- Eight pump pistons lie side by side, 25 mm apart. Each must turn half a turn to change from inlet to outlet. This part sits on each piston's shaft and passes the motion to the next in the row.
- Shaft: 6 mm; 14 mm of it stands free, with a flat 0.5 mm deep on the outer 10 mm.
- Neighbouring pistons may turn opposite ways.
- Torque: up to 1.1 N m enters at the first piston, from a motor shaft 30 mm away, for the whole row, so about 0.14 N m for each shaft.
- Timing: a 2.4 mm groove in the 12.6 mm piston must meet a 1.6 mm port.
- Speed: half a turn a second, a few times an hour; little lubrication.
- 1,600 a year.

With 25 teeth of module 1, the pitch diameter equals the 25 mm spacing. The gears then mesh directly in a row, without idlers or a belt.

The first gear carries everything: 1.1 / 0.0125 = 88 N at the teeth. Over a 6 mm face this bends them with 88 / (6 x 1 x 0.34) = 43 N/mm², which free-cutting brass bears. It also runs well with little grease. The blank is turned and reamed, and the teeth are hobbed on that bore so that they run true.

A hub of 14 x 8 mm gives an M3 set screw enough thread and sets it on the shaft's flat. The screw thereby times the piston, so its hole is drilled after hobbing, in a fixture that locates on the teeth: seen from the hub, 90° clockwise from the middle of a tooth, within 0.5°. At a chance angle it could put a piston out by half a tooth, 7.2° or 0.8 mm, and with the lag below leave the last port only 0.85 mm open. Overall length is 14 mm, as long as the free shaft.

Each tooth is thinned by 0.1 mm so that a full row can't bind. The price is lag: seven meshes add up to 7 x 0.2 / 12.5 = 0.112 rad, or 6.4° of play. With the screws timed to the teeth, half of it lies on either side, so the last piston lags by 3.2°, or 0.35 mm at its surface. The holes of the first and last gears, each 0.5° out, can add 0.1 mm. The last port still opens by 1.2 + 0.8 - 0.35 - 0.1 = about 1.5 of 1.6 mm.

The model, in CadQuery:

```python
"""Piston gear."""

import math
import cadquery as cq

GEAR_MODULE = 1
PISTON_TEETH = 25
GEAR_W = 6
GEAR_HUB = (14, 8)
GEAR_BACKLASH = 0.1
GEAR_SCREW_Z = GEAR_W + GEAR_HUB[1] / 2

teeth = PISTON_TEETH

pitch = GEAR_MODULE * teeth / 2
base, root, tip = pitch * math.cos(math.radians(20)), pitch - 1.25 * GEAR_MODULE, pitch + GEAR_MODULE
involute = lambda r: math.tan(a := math.acos(min(base / r, 1))) - a
half = lambda r: (math.pi * GEAR_MODULE / 2 - GEAR_BACKLASH) / (2 * pitch) + involute(pitch) - involute(r)
point = lambda r, k, side: (r * math.cos(a := 2 * math.pi * k / teeth + side * half(r)), r * math.sin(a))

profile = cq.Workplane("XY").moveTo(*point(root, 0, -1))
for k in range(teeth):
    profile = (
        profile.threePointArc(point(pitch, k, -1), point(tip, k, -1))
        .lineTo(*point(tip, k, 1))
        .threePointArc(point(pitch, k, 1), point(root, k, 1))
        .lineTo(*point(root, k + 1, -1))
    )

gear = (
    profile.close()
    .extrude(GEAR_W)
    .faces(">Z")
    .workplane()
    .circle(GEAR_HUB[0] / 2)
    .extrude(GEAR_HUB[1])
    .faces(">Z")
    .workplane()
    .hole(6)
)
screw = cq.Workplane("XZ", origin=(0, 0, GEAR_SCREW_Z)).circle(3 / 2).extrude(GEAR_HUB[0])

result = gear.cut(screw)
```
